Where the cord leaves a power strip's case, it must not be bent over a hard edge. Datum: cord axis, x outward from the case's outer face at its foot.

- Round cord, 7.8 mm across, threaded through before wiring.
- The wall is 2 mm thick with an 11.2 mm round opening. It leans inward about 1.5 mm from the bottom of the opening to the top.
- The opening is split at the cord axis: the upper case half and a tongue that rises from the lower one close round the sleeve, and must hold it without other parts.
- A separate clamp takes the pull on the cord; the sleeve only eases bending.
- Indoor use, handled daily.
- 200,000 a year.

A soft part that flexes with the cord is wanted here, so the sleeve is moulded in TPE.

Its 11.2 mm neck fills the opening, between a 17.5 mm collar outside and a 13.6 mm flange inside. The case halves close round the neck and trap it. The groove is 3.6 mm long because the 2 mm wall leans by 1.5 mm. At any one height it is therefore loose, and the sleeve can shift slightly; the clamp, not the sleeve, holds the cord.

Outside, the collar runs down in a cone to a 12.4 mm tube that ends 12.5 mm from the case. The thinner end gives first, which spreads the bend. Its outer edge is rounded.

The bore is 8.2 mm at the mouth, 0.4 mm over the cord for threading. It widens to 8.6 mm inside, so that the side core draws out. The mould parts through the axis.

The model, in CadQuery:

```python
"""Cord sleeve. Along x from the outside of the wall, whose opening its neck fills."""

import cadquery as cq

WALL = 2
SLEEVE_D, SLEEVE_L, COLLAR_D, COLLAR_L = 12.4, 12.5, 17.5, 1.6
NECK_D = 11.2
NECK_L = 3.6
SLEEVE_BORE = 8.2
SLEEVE_TAPER = 0.2

bore, neck, back = SLEEVE_BORE / 2, NECK_D / 2, -NECK_L - WALL
sleeve = (
    cq.Workplane("XY")
    .moveTo(back, bore + SLEEVE_TAPER)
    .lineTo(SLEEVE_L, bore)
    .lineTo(SLEEVE_L, SLEEVE_D / 2 - 1.2)
    .tangentArcPoint((-1.2, 1.2), relative=True)
    .lineTo(6, SLEEVE_D / 2)
    .lineTo(COLLAR_L, COLLAR_D / 2)
    .lineTo(0, COLLAR_D / 2)
    .lineTo(0, neck)
    .lineTo(-NECK_L, neck)
    .lineTo(-NECK_L, neck + 1.2)
    .lineTo(back, neck + 1.2)
    .close()
    .revolve(360, (0, 0, 0), (1, 0, 0))
)

result = sleeve
```
